Below the skirt on a van's right flank we want a white blade that closes off the battery drawer behind it. It rides on that drawer, which pulls straight out sideways. We build 200 vans a year.

Datum: distance out from the centre line, y rearward from the front axle, z from the floor. The skirt is 4 mm thick; its inner face is 491 mm out and is bonded to the blade. Its lower edge runs from z = 285 at y = 240 up to 332 at y = 640, then down to 318 at y = 1,150. Behind the blade, tape 2 mm thick covers a steel carrier from z = 300 to 350 and y = 363 to 812; the tape's outer face is 488 mm out. Wheel arches of 290 mm radius are centred at z = 240, at y = 0 and y = 1,300.

Expect sun, spray and the odd kick.

Tape and skirt leave 3 mm between them, so the blade is 3 mm ABS. It is routed flat and bent hot along one line, which at 200 a year saves a forming tool.

The upright lap reaches z = 352. It covers the whole height of the tape and stands 20 mm behind the skirt's edge at its highest point, which gives the bond its width. At z = 282, below the tape, the sheet bends outward by 6° with an inside radius of 30 mm. That brings the apron's lower edge level with the skirt's face at the kink and about 4 mm beyond it in front.

The apron's lower edge has its kink at y = 640, under the skirt's. It reaches 80 mm below the bend in front, 36 mm at the kink and 42 mm at the rear.

The blade runs from y = 305 to 1,000 and stays 15 mm and 10 mm clear of the arches. ABS grows in the sun, and the soft tape lets it. Bare, it would also turn yellow and brittle there, so the blade is painted white.

The model, in build123d:

```python
"""Right sill."""

import math
from functools import cache
from build123d import *

BOX_FRONT = 240
BOX_HALF = 495
WALL = 4
SKIRT_EDGE = [(BOX_FRONT, 285), (640, 332), (1150, 318)]  # lower edge of the dark skirt
SILL_T, SILL_TOP, SILL_BEND_Z, SILL_FLARE, SILL_ENDS = 3, 352, 282, 6, (305, 1000)
SILL_DROP = (80, 36, 42)  # how far it reaches below the bend at its own front end, the skirt's kink and its own rear end


def prism(sketch, plane, z0, z1):
    return Solid.extrude(plane.offset(z0) * sketch.faces()[0], plane.z_dir * (z1 - z0))


def outline(corners, r=0, grow=0):
    """A polygon with rounded corners, grown or shrunk by an even margin."""
    with BuildSketch() as sketch:
        Polygon(*corners, align=None)
        if r:
            fillet(sketch.vertices(), r)
        if grow:
            offset(amount=grow)
    face = sketch.sketch.faces()[0]
    return face if face.normal_at().Z > 0 else -face


def folded(corners, t, r):
    """The section of a sheet that is bent one way: its outside runs through the corners, with the metal on the left."""
    with BuildSketch() as sketch:
        with BuildLine():
            FilletPolyline(*corners, radius=r + t)
            offset(amount=t, side=Side.LEFT)
        make_face()
    face = sketch.sketch.faces()[0]
    return face if face.normal_at().Z > 0 else -face


@cache
def make_left_sill():
    """White blade under the skirt: an upright lap, and an apron that flares out below it."""
    x, (front, rear), kink = BOX_HALF - WALL - SILL_T, SILL_ENDS, SKIRT_EDGE[1][0]
    apron = Plane((x, 0, SILL_BEND_Z), x_dir=(0, 1, 0), z_dir=(1, 0, 0)).rotated((0, -SILL_FLARE, 0))
    with BuildPart() as sill:
        section = folded([(x + 120 * math.tan(math.radians(SILL_FLARE)), SILL_BEND_Z - 120), (x, SILL_BEND_Z), (x, SILL_TOP)][::-1], SILL_T, 30)
        extrude(Plane.XZ.offset(-rear) * section, rear - front, dir=(0, -1, 0))
        add(prism(outline([(front, -200), (rear, -200), (rear, -SILL_DROP[2]), (kink, -SILL_DROP[1]), (front, -SILL_DROP[0])]), apron, -20, 20), mode=Mode.SUBTRACT)
    return sill.part


part = make_left_sill()

with BuildPart() as twin:
    add(part.mirror(Plane.YZ))

result = twin.part
```
